- The stator core of a four-pole induction motor in a machining spindle. It carries a three-phase winding and leads the field round the rotor.
- Supply: 380 V, up to 400 Hz, 28 A. Torque 9.6 N m at 11,900 rpm.
- Heights are measured from the spindle's nose face.
- Rotor: 69.3 mm across, from height 140 to 250, on the same axis.
- Cooling sleeve round the core: water-cooled aluminium, bore 120 from 140 to 250, with a ledge of 116 bore under it at 140. The core must carry its torque into this sleeve and give its heat to it, also when both are warm.
- Winding: laid in from the bore; its heads stand 24 high at both ends and are at most 110 across.
- Quantity: 300 a year.

At 400 Hz solid iron would heat up with eddy currents, so the core is a stack of 0.35 mm sheets. A year's cores need 300 x 110 / 0.35 = 94,000 of them, which is work for a stamping die. The stack is bonded and ground outside.

Twenty-four slots give each phase two slots per pole. The teeth are about 4.6 wide with parallel sides, so the field is equally dense along them. At the bore each tooth collects 70 x 3.14 / 24 = 9.2 mm of gap, so its field is twice the gap's. Behind the slots 10.5 mm of iron carries half a pole's flux at a lower density than the teeth.

The 70 bore leaves a 0.35 air gap. Slot mouths of 2.2 let the wires in and keep most of the tooth face.

The outside is 120.09 for a shrink fit in the 120 sleeve. Aluminium grows faster than steel, and the grip lasts to 0.09 / (120 x 12e-6) = 62 K of warming.

CAD program (build123d, mm):

```python
"""Stator core."""

from math import pi, tan
from build123d import *

CORE_Z = 140
CORE_TOP = 250
STATOR_D = 120
STATOR_BORE = 70
STATOR_SHRINK = 0.09
SLOTS, SLOT_R, SLOT_END_R, TOOTH_W, SLOT_MOUTH = 24, 36.5, 49.5, 4.6, 2.2


def stator_slots():
    flank = [(r, r * tan(pi / SLOTS) - TOOTH_W / 2) for r in (SLOT_R, SLOT_END_R)]
    with BuildSketch() as slot:
        Polygon(*[(x, -y) for x, y in flank], *flank[::-1], align=None)
        fillet(slot.vertices().group_by(Axis.X)[-1], 2)
    with BuildSketch() as slots:
        with PolarLocations(0, SLOTS):
            add(slot.sketch)
    return slots.sketch


stock = 0

with BuildPart() as core:
    with BuildSketch(Plane.XY.offset(CORE_Z)):
        Circle((STATOR_D + STATOR_SHRINK) / 2 + stock)
        Circle(STATOR_BORE / 2, mode=Mode.SUBTRACT)
        add(stator_slots(), mode=Mode.SUBTRACT)
        with PolarLocations(STATOR_BORE / 2, SLOTS):
            Rectangle(4, SLOT_MOUTH, mode=Mode.SUBTRACT)
    extrude(amount=CORE_TOP - CORE_Z)

result = core.part
```
